A delivery robot's battery stands on its steel base plate. This part keeps the battery down and in line, and carries a small router. Datum: the battery's centre on the plate's top; x across, y to the rear.

- Battery: 180 (x) × 160 (y) × 100 mm high, 5 kg. It is pulled out forward with this part in place.
- A 5 mm foam pad on the battery's top works at 3.5 mm.
- Plate: M4 threads at x ±107, y ±24.
- Router, 230 g, on top: M3 screws at x ±52, y 15.
- Motor leads rise through plate slots that run outward from x ±75, between y 34 and 56. They reach 9 mm above the plate and must not be touched, even if this part is fitted back to front.
- Suspension parts begin at x ±117.
- Load: 150 N upward from the battery over a sill.
- 1,200 a year, indoors.

The battery must be held on three sides and stay free to slide, so the part is a tunnel: a hat section bent from one strip of 3.04 mm mild steel, 120 mm long. Laser cutting and bending need no special tool.

Inside it is 181 mm wide, 0.5 mm clear on each side, and 103.5 mm high, which sets the pad to 3.5 mm. With 150 N in the middle of the top, the stress is at most 150 × 184 / 4 / (120 × 3.04² / 6) = 37 MPa, far below the steel's 235.

The feet reach out to x ±114, inside the 117 mm limit, and have 4.5 mm holes for M4. Both ends are notched 26 mm long and 16 mm high, through feet and legs. That clears the lead slots whichever way round the guard is fitted, and leaves feet 68 mm long round the screws. The router's two M3 threads are tapped straight into the top. Zinc plating is enough indoors.

The part in CadQuery (millimetres):

```python
"""Battery guard. A tunnel: the battery slides out forward. Its feet are notched at both ends, so that they clear the rising motor leads either way round.

The origin is the brief's datum, but the part lies a quarter turn round: x here is the brief's y, to the rear, and y here is the brief's -x.
BATTERY_Y and ROUTER_Y alone count to the rear from the wheels' axle, on which the lead slots are centred.
"""

import cadquery as cq

CLEAR = {3: 3.4, 4: 4.5, 5: 5.5, 6: 6.6}
SHEET = 3.04


def pair(x, y):
    return [(-x, y), (x, y)]


def four(x, y, about=(0, 0)):
    return [(about[0] + u, about[1] + v) for u, v in pair(x, -y) + pair(x, y)]


BATTERY = (180, 160, 100)
BATTERY_Y = -45
PAD_FITTED = 3.5
GUARD_W, GUARD_FOOT = 120, 22
GUARD_LEG = BATTERY[0] / 2 + 0.5 + SHEET / 2
GUARD_H = BATTERY[2] + PAD_FITTED + SHEET
GUARD_SCREWS = four(24, GUARD_LEG + 15)
LEAD_SLOT = 22
GUARD_NOTCH = (BATTERY_Y + (GUARD_W + LEAD_SLOT) / 2, 16, 4)  # width, height and corner of the cuts that keep the guard's feet off that slot
ROUTER_Y = -30
ROUTER_SCREWS = pair(52, 0)


def folded_hat(leg, end, high, width, t):
    """A strip bent to a hat section, with an inside radius of one thickness."""
    inner, outer = leg - t / 2, leg + t / 2
    outline = [
        (-end, 0), (-inner, 0), (-inner, high - t), (inner, high - t), (inner, 0), (end, 0),
        (end, t), (outer, t), (outer, high), (-outer, high), (-outer, t), (-end, t),
    ]

    def at_bend(edge):
        return abs(edge.Center().y) < leg + t

    return (
        cq.Workplane("YZ")
        .polyline(outline)
        .close()
        .extrude(width / 2, both=True)
        .edges("|X except (<Z or >Z)")
        .filter(at_bend)
        .fillet(t)
        .edges("|X and (<Z or >Z)")
        .filter(at_bend)
        .fillet(2 * t)
    )


wide, high, corner = GUARD_NOTCH
notches = (
    cq.Workplane("XZ")
    .pushPoints(pair(GUARD_W / 2, 0))
    .rect(2 * wide, 2 * high)
    .extrude(GUARD_LEG + GUARD_FOOT, both=True)
    .edges("|Y")
    .fillet(corner)
)
top = cq.Workplane("XY", origin=(0, 0, GUARD_H))

guard = (
    folded_hat(GUARD_LEG, GUARD_LEG + GUARD_FOOT, GUARD_H, GUARD_W, SHEET)
    .cut(notches)
    .copyWorkplane(top)
    .pushPoints(GUARD_SCREWS)
    .hole(CLEAR[4])
    .copyWorkplane(top)
    .pushPoints([(ROUTER_Y - BATTERY_Y, x) for x, _ in ROUTER_SCREWS])
    .hole(3)
)

result = guard
```
